We need the lowest bending length of a soft robotic index finger, 100 a year. A cord curls it 90° toward −y; it must also give 20° sideways when pushed, and straighten by itself. From the bore's centre in its lower face, z up, it is bonded to a hard root, 24.5 × 27 mm, which reaches from y = −11 to 16, with a 5.7 mm hub keyed 30° from +y toward −x. It carries the next length at (0.9, 0, 33.5), 22.4 × 21.5 mm, with a 6 mm bore and a slot at +y. Two 1.6 mm steel coils at (±4.7, −0.5) take the cord's thrust. The 0.8 mm cord runs at y = −8 in 2 mm eyelets, each held by a 0.4 mm steel yoke that also rings the coils, at most 8 mm apart. Coils and cord enter the next length 0.9 mm further toward +x, the cord at y = −7.5. A 0.5 mm sensor lead runs up the middle. Bending the finger's three lengths together may take about 15 N of cord. Expect splashes.

The coils and yokes carry the cord's loads, so this piece only has to bend, space the yokes and spring back. It is a lattice in elastomer resin of 55 Shore A. Six diamond cells lie round a 6 mm bore, nine half cells high, which puts a wall crossing on the cord's side every 7.4 mm. That is inside the 8 mm allowed, and each of the four crossings has a flat 0.5 mm pocket for a yoke.

In a 90° curl the front skin, about 9.9 mm from the line that keeps its length, must shorten by some 15.5 mm. The open cells allow that, and stop the bend when they shut. The walls are about 0.7 mm at the bore and 1.2 at the skin.

Closed flanges at both ends give the bond its area. A slot below and a keyed hub above set the angles. Moulding would need cores from all round, so it is printed upright: the sloping walls carry themselves and the bore drains.

The model, in build123d:

```python
"""Index knuckle lattice."""

import math
from collections import namedtuple
from functools import cache
from build123d import *

Station = namedtuple("Station", "x y z lean nod left right front back full bore cord")
Zone = namedtuple("Zone", "steps node around swell", defaults=[6, ()])
Digit = namedtuple("Digit", "stations zones spans tip pad recess")
RIB = 1.2
CELL_AT_BORE, CELL_AT_SKIN = 0.74, 0.81  # a cell's share of the pitch: walls of 0.7 at the bore and 1.2 at the skin
ROOT_Z, ROOT_Y = 129, -3.5  # where the fingers' roots stand in the hand: height along z, depth along y
INDEX = Digit(
    [Station(-36.6, ROOT_Y, ROOT_Z, 0, 0, 12.4, 12.1, 11, 16, 3, 6, 8),
     Station(-35.7, ROOT_Y, 162.5, 0, 0, 11.2, 11.2, 10.5, 11, 2.6, 6, 7.5),
     Station(-37, -4.7, 182.3, -3, 5, 10.7, 10.6, 10, 10, 2.2, 6, 7),
     Station(-37.8, -6, 194.7, -3, 7, 10.2, 10.2, 9.5, 9.5, 2.1, 5.5, 6.5),
     Station(-38.9, -8.5, 211.8, -1, 9, 9.6, 9.6, 8.5, 8.5, 2.1, 5.5, 5.3)],
    [Zone(9, 1, 6, [(0.6, 11.4, 11.5, 11, 13.5)]), Zone(6, 0), Zone(4, 0), Zone(5, 0)],
    {"knuckle": (0, 1), "middle": (1, 3), "end": (3, 4)},
    [(7.5, 9.4, 9.3, 8.8, 8), (12, 8.4, 8.5, 8.2, 7.4), (16, 7.2, 7.2, 6.8, 6.4), (19.3, 5.4, 5.2, 4.8, 4.9), (21.3, 3.9, 3.8, 3.3, 3.5), (22.2, 2.5, 2.5, 2.3, 2.3)],
    0, (17.3, 0))
MIDDLE = Digit(
    [Station(-12.2, ROOT_Y, ROOT_Z, 0, 0, 11.3, 11.3, 11, 16.5, 5, 6, 8),
     Station(-12.2, ROOT_Y, 169.8, 0, 0, 11.2, 11.2, 10.5, 11.5, 3, 6, 7.5),
     Station(-12.9, -5, 189.6, -2, 6, 10.4, 10.4, 10.3, 10.3, 2.2, 6, 7),
     Station(-13.5, -7.5, 209.3, -1, 8, 10.1, 10.1, 9.7, 9.7, 2.1, 5.5, 6.5),
     Station(-14, -10.5, 227.4, 0, 10, 9.7, 9.7, 8.7, 8.7, 2.1, 5.5, 5.3)],
    [Zone(11, 1, 6, [(0.55, 11.3, 11.3, 11, 14.5)]), Zone(6, 0), Zone(6, 0, 6, [(0.55, 10.3, 10.8, 10, 10)]), Zone(5, 0)],
    {"knuckle": (0, 1), "middle": (1, 3), "end": (3, 4)},
    [(7.5, 9.5, 9.2, 9, 8.2), (12.7, 9.3, 8.8, 8.6, 7.7), (16.6, 8.3, 8.1, 7.4, 6.8), (20.3, 6.2, 6.2, 5.3, 5.3), (22.7, 4.2, 4.4, 3.6, 3.7), (23.8, 2.5, 2.6, 2.3, 2.3)],
    0, (17.5, 0))
RING = Digit(
    [Station(10.6, ROOT_Y, ROOT_Z, 0, 0, 10.5, 10.5, 11, 16, 5, 6, 8),
     Station(10.5, ROOT_Y, 162, 0, 0, 10.3, 10.3, 10.3, 11, 3, 6, 7.5),
     Station(10.8, -5, 181.8, 1, 6, 10.1, 10.1, 10.2, 9.8, 2.2, 6, 7),
     Station(11.3, -7.5, 200.9, 1, 8, 9.9, 9.9, 9.5, 9.5, 2.1, 5.6, 6.5),
     Station(11.7, -10.5, 218.6, 1, 10, 9.6, 9.6, 8.5, 8.5, 2.1, 5.5, 5.3)],
    [Zone(9, 1, 6, [(0.55, 10.4, 10.5, 11, 14)]), Zone(6, 0), Zone(6, 0, 6, [(0.45, 10.4, 10.4, 10, 10)]), Zone(5, 0)],
    {"knuckle": (0, 1), "middle": (1, 3), "end": (3, 4)},
    [(7.5, 9, 9.4, 8.8, 8), (12.7, 8.7, 9.1, 8.5, 7.6), (17, 8, 8.7, 7.4, 6.8), (20.5, 6.3, 7.1, 5.4, 5.4), (22.6, 4.3, 4.8, 3.7, 3.8), (23.6, 2.6, 2.8, 2.3, 2.3)],
    0, (19.6, 0))
LITTLE = Digit(
    [Station(32.8, ROOT_Y, ROOT_Z, 0, 0, 10.7, 11.7, 10.5, 15, 3, 6, 8),
     Station(32, ROOT_Y, 150.3, 0, 0, 9.9, 10, 10.4, 10.1, 2.8, 6, 7.5),
     Station(32.4, -4.3, 162.3, 4, 5, 9.8, 9.8, 10.1, 8.9, 2.2, 5.5, 7),
     Station(34.6, -6.8, 183.2, 4, 8, 9.3, 9.3, 9.7, 7.7, 2.1, 5, 6.5),
     Station(35.5, -8.4, 193.9, 4, 10, 9, 9, 8, 8, 2.1, 5, 4.8)],
    [Zone(6, 0, 6, [(0.5, 10.3, 11.5, 10.5, 13)]), Zone(4, 0), Zone(6, 0), Zone(3, 0)],
    {"knuckle": (0, 1), "middle": (1, 3), "end": (3, 4)},
    [(7, 8.6, 8.5, 8.4, 7.6), (12, 8.1, 8.1, 8.1, 7.1), (16, 7.3, 7.2, 6.9, 6.3), (19.5, 5.6, 5.6, 5, 4.9), (21.7, 3.8, 4, 3.4, 3.5), (22.7, 2.4, 2.6, 2.3, 2.3)],
    0, (17, 0))
THUMB = Digit(
    [Station(-27, -7, 65.4, -19, 0, 7.6, 40, 12.5, 14, 2.3, 5, 0),
     Station(-35, -8, 78.3, -31, 0, 9.2, 42, 14, 14, 2.3, 5, 0),
     Station(-44.3, -9, 93.2, -26, 0, 11.2, 42, 13, 13, 2.3, 5, 0),
     Station(-49.2, -9.3, 100.2, -20, 0, 12.6, 38, 12.6, 13, 2.3, 6, 6),
     Station(-58.3, -10.5, 120.8, -26, 0, 12, 14.5, 11.5, 11.5, 2.2, 6, 8),
     Station(-62.4, -11.5, 133.5, -18, 0, 10.8, 12.5, 10.5, 10.5, 2.1, 6, 7.5),
     Station(-63.7, -12.5, 152.6, -10, 0, 10, 10.4, 9.8, 9.8, 2.1, 6, 6.5)],
    [Zone(4, 0, 8), Zone(5, 0, 8), Zone(0, 0, 8), Zone(6, 1, 8, [(0.4, 15, 30, 12.4, 12.7)]), Zone(4, 0), Zone(6, 0, 6, [(0.55, 12, 11, 10.5, 10.5)])],
    {"root": (0, 1), "mound": (1, 2), "knuckle": (3, 5), "end": (5, 6)},
    [(7.2, 7.7, 10, 9.8, 9.8), (14.2, 7.2, 8.1, 9, 9), (19.2, 6.4, 6, 7.3, 7.3), (22.7, 5.6, 3.6, 5.2, 5.2), (24.6, 4.7, 1.3, 3.3, 3.3), (25.4, 3.6, -0.4, 1.7, 1.7)],
    60, (17, 150))
DIGITS = {"Index": INDEX, "Middle": MIDDLE, "Ring": RING, "Little": LITTLE, "Thumb": THUMB}
FINGERS = ["Index", "Middle", "Ring", "Little"]
MOUND_REACH = 30
BAND = 2  # the thumb's solid zone
SPINE_HOLE_D = 1.8
SPINE_GAUGE = 9.4
SPINE_SHIFT = 0.5
CONDUIT_TIPS = 0.9
SWING_LEVER = 5.5
MOUND_CORDS = {"opposition": [(0, -8), (0, -10), (0, -10.3)], "swing": [(-SWING_LEVER, -CONDUIT_TIPS)] * 3, "adductor": [(SWING_LEVER, -CONDUIT_TIPS)] * 3}
MOUND_HUB = (6, -7)
RIB_HOLE_D = 1.8
EYELET_L = 2.5
EYELET_R = 0.35
EYELET_HOLE_D = 2.1
YOKES = {"Long": 8, "Medium": 7, "Short": 6}
YOKE_SIZES = {**{name: {"knuckle": "Long", "middle": "Medium", "end": "Short"} for name in FINGERS}, "Thumb": {"knuckle": "Long", "end": "Medium"}}
YOKE_T = 0.4
YOKE_W = 3.4
YOKE_PLAY = 0.05
HUB_PLAY, HUB_H, HUB_TAPER, LEAD_HOLE_D = 0.15, 1, 0.4, 1.2
KEY_W, KEY_OUT = 1.2, 1.3
RIM = [(-9.3, 55, -20, 0.35), (-11.8, 63, -20.3, 0.35), (-14.3, 71, -21, 0.4), (-17.3, 80, -21.5, 0.65), (-20.8, 90, -21, 0.8), (-24.8, 100, -19.5, 0.8),
       (-29.7, 110, -17, 0.8), (-36.3, 119, -14.5, 0.65), (-41.8, 125.5, -12.5, 0.45), (-46, 131, -11, 0.3), (-47.5, 145, -11, 0.3)]
RIM_SLIT = 1.1


def frame(s):
    """A station's place: z along the digit, -y toward the front."""
    return Pos(s.x, s.y, s.z) * Rot(0, s.lean, 0) * Rot(s.nod, 0, 0)


def between(a, b, part):
    return Station(*(p + (q - p) * part for p, q in zip(a, b)))


def polar(angle, radius, z=0.0):
    """A point at an angle from the front (-y) toward +x."""
    return Vector(radius * math.sin(math.radians(angle)), -radius * math.cos(math.radians(angle)), z)


def spot(place, point=(0, 0, 0)):
    return (place * Pos(point)).position


def heading(place, way=(0, 0, 1)):
    return spot(place, way) - spot(place)


def oval(left, right, front, back, full, count=20):
    """Points round a full oval, each quarter with half axes of its own."""
    points = []
    for k in range(count):
        c, s = math.cos(math.radians(97 + 360 * k / count)), math.sin(math.radians(97 + 360 * k / count))
        reach = (abs(c) ** full + abs(s) ** full) ** (-1 / full)
        points.append(Vector((right if c > 0 else left) * reach * c, (back if s > 0 else front) * reach * s))
    return points


def closed(points):
    return Wire([Edge.make_spline(points, periodic=True, parameters=list(range(len(points) + 1)))])


def section(s):
    return closed(oval(s.left, s.right, s.front, s.back, s.full))


def rod(start, end, d, past=0.0, end_d=None):
    """A round bar, straight or tapered, that runs past both its ends."""
    run = Vector(end) - Vector(start)
    plane = Plane(Vector(start) - run.normalized() * past, z_dir=run)
    if end_d in (None, d):
        return Solid.make_cylinder(d / 2, run.length + 2 * past, plane)
    return Solid.make_cone(d / 2, end_d / 2, run.length + 2 * past, plane)


def cords(digit, k):
    """Where the tendons cross station k, in its own frame."""
    if digit is THUMB and k <= BAND:
        return {"flexor": Vector(CONDUIT_TIPS, 0), **{name: Vector(places[k]) for name, places in MOUND_CORDS.items()}}
    return {"flexor": polar(digit.pad, digit.stations[k].cord)}


def spines(pad=0):
    """Where the two spine coils cross a station, in its own frame."""
    return [polar(pad, SPINE_SHIFT) + polar(pad + 90, side * SPINE_GAUGE / 2) for side in (-1, 1)]


def yoke_size(digit, span):
    return next(YOKE_SIZES[name][span] for name in DIGITS if DIGITS[name] is digit)


def lattice_yokes(digit, span):
    """The middle of each yoke in one lattice, at the height of a crossing on the pad's side and in line with the coils. Its nose points to -y."""
    first, last = digit.spans[span]
    start, end, places = spot(frame(digit.stations[first])), spot(frame(digit.stations[last])), []
    for k in range(first, last):
        zone = digit.zones[k]
        for j in range(1, zone.steps):
            if (round(digit.pad * zone.around / 180) + j + zone.node) % 2:
                level = frame(between(*digit.stations[k:k + 2], j / zone.steps))
                run = (spot(level) - start).dot(heading(level)) / (end - start).dot(heading(level))
                places.append(Location(start + (end - start) * run, level.orientation) * Rot(0, 0, digit.pad))
    return places


def lattice_eyelets(digit, span):
    """The eyelets in those yokes: each has z along the coils and -y out of the digit."""
    low, high = (spot(frame(digit.stations[k])) for k in digit.spans[span])
    return [Plane(spot(place, (0, -YOKES[yoke_size(digit, span)])), x_dir=(high - low).cross(heading(place, (0, -1, 0))), z_dir=high - low).location
            for place in lattice_yokes(digit, span)]


def yoke_pocket(reach):
    """The flat room for a yoke. It ends under the skin."""
    with BuildPart() as pocket:
        with BuildSketch():
            r = YOKE_W / 2 + YOKE_PLAY
            half = [(r, -reach - r), (SPINE_GAUGE / 2 + r, -reach / 2 - r), (SPINE_GAUGE / 2 + r, r - SPINE_SHIFT)]
            Polygon(*half, *((-x, y) for x, y in half[::-1]), align=None)
        extrude(amount=YOKE_T / 2 + YOKE_PLAY, both=True)
    return pocket.part


def skin(digit, first, last, home):
    """The digit's outer body between two ribs."""
    stations, rows = digit.stations, []
    for k in range(first, last):
        rows.append(stations[k])
        for part, left, right, front, back in digit.zones[k].swell:
            rows.append(between(stations[k], stations[k + 1], part)._replace(left=left, right=right, front=front, back=back))
    rows.append(stations[last])
    return Solid.make_loft([home * frame(s) * section(s) for s in rows])


def cells(digit, k, home):
    """The diamond cells of zone k. They taper to the bore, and leave walls that twist left and right about it, and half a rib at each end."""
    zone, a, b = digit.zones[k], digit.stations[k], digit.stations[k + 1]
    levels = [home * frame(between(a, b, j / zone.steps)) for j in range(zone.steps + 1)]
    half, out = 180 / zone.around, []
    reach = min(max(a.left, a.right, a.front, a.back, b.left, b.right, b.front, b.back), MOUND_REACH) + 5
    ends = ((0.27 * min(a.bore, b.bore), CELL_AT_BORE), (reach, CELL_AT_SKIN))
    for j, level in enumerate(levels):
        for angle in ((2 * i + (j + zone.node) % 2) * half for i in range(zone.around)):
            way, rims = heading(level, polar(angle, 1)), []
            for depth, share in ends:
                middle = spot(level) + way * depth

                def corner(place, turn):
                    ray = heading(place, polar(angle + turn, 1))
                    return middle + (spot(place) + ray * ((middle - spot(place)).dot(way) / ray.dot(way)) - middle) * share

                right, left = corner(level, half), corner(level, -half)
                if 0 < j < zone.steps:
                    rim = [right, corner(levels[j + 1], 0), left, corner(levels[j - 1], 0)]
                else:
                    apex = corner(levels[1 if j == 0 else j - 1], 0)
                    rise = RIB / 2 / abs((apex - middle).dot(heading(level)))
                    rim = [right + (apex - right) * rise, apex, left + (apex - left) * rise]
                rims.append(Wire.make_polygon(rim))
            out.append(Solid.make_loft(rims, ruled=True))
    return out


def hub(digit, k, play=0.0):
    """The tapered hub on which the piece above station k is centred, with a key at the back; with play, the room for it"""
    radius, height = digit.stations[k].bore / 2 - HUB_PLAY + play, RIB / 2 + HUB_H + play
    turn = digit.zones[k].node * 180 / digit.zones[k].around if k < len(digit.zones) else 0
    with BuildPart() as part:
        with BuildSketch(Plane.XZ):
            Polygon((0, -0.2), (radius, -0.2), (radius, RIB / 2), (radius - HUB_TAPER, height), (0, height), align=None)
        revolve(axis=Axis.Z)
        with Locations(Rot(0, 0, turn) * Pos(0, 0, -0.1)):
            Box(KEY_W + 2 * play, radius + KEY_OUT, RIB - 0.1 + play, align=(Align.CENTER, Align.MIN, Align.MIN))
    return Pos(MOUND_HUB) * part.part if digit is THUMB and k <= BAND else part.part


@cache
def beyond_rim(shift):
    """Only for the thumb's lattice: all that lies on the thumb's side of the palm's slanted edge."""
    outlines = []
    for y in (-30, 30):
        line = [Vector(x + shift - slant * (y - face), y, z) for x, z, face, slant in RIM]
        corners = [line[-1], Vector(-110, y, line[-1].Z), Vector(-110, y, line[0].Z), line[0]]
        outlines.append(Wire([Edge.make_spline(line, parameters=[row[1] for row in RIM]), *(Edge.make_line(p, q) for p, q in zip(corners, corners[1:]))]))
    return Solid.make_loft(outlines, ruled=True)


digit = INDEX
span = "knuckle"

first, last = digit.spans[span]
low, high = digit.stations[first], digit.stations[last]
home = frame(low).inverse()
top = home * frame(high)
with BuildPart() as part:
    add(skin(digit, first, last, home))
    add(rod((0, 0, -1), spot(top, (0, 0, -RIB)), low.bore, 0, high.bore), mode=Mode.SUBTRACT)
    with Locations(Rot(0, 0, digit.zones[first].node * 180 / digit.zones[first].around)):  # the slot for the key of the hub below
        Box(KEY_W + 2 * HUB_PLAY, low.bore / 2 + KEY_OUT, 2 * RIB, align=(Align.CENTER, Align.MIN, Align.CENTER), mode=Mode.SUBTRACT)
    row = [home * place for place in lattice_eyelets(digit, span)]  # the eyelets' seats, and the cord's way from them through the flanges
    foot, head = spot(row[0], (0, 0, -EYELET_L / 2)), spot(row[-1], (0, 0, EYELET_L / 2))
    add(rod(foot, head, EYELET_HOLE_D, EYELET_R), mode=Mode.SUBTRACT)
    add([rod(cords(digit, first)["flexor"], foot, RIB_HOLE_D, 1), rod(head, spot(top, cords(digit, last)["flexor"]), RIB_HOLE_D, 1)], mode=Mode.SUBTRACT)
    add([rod(at, spot(top, at), SPINE_HOLE_D, 1) for at in spines(digit.pad)], mode=Mode.SUBTRACT)
    add([cell for k in range(first, last) for cell in cells(digit, k, home)], mode=Mode.SUBTRACT)
    with Locations(*(home * place for place in lattice_yokes(digit, span))):
        add(yoke_pocket(YOKES[yoke_size(digit, span)]), mode=Mode.SUBTRACT)
    add(top * hub(digit, last))
    with Locations(top):
        Cylinder(LEAD_HOLE_D / 2, 4 * RIB, mode=Mode.SUBTRACT)
    if digit is THUMB and span == "knuckle":
        add(home * beyond_rim(-RIM_SLIT), mode=Mode.INTERSECT)

result = part.part
```
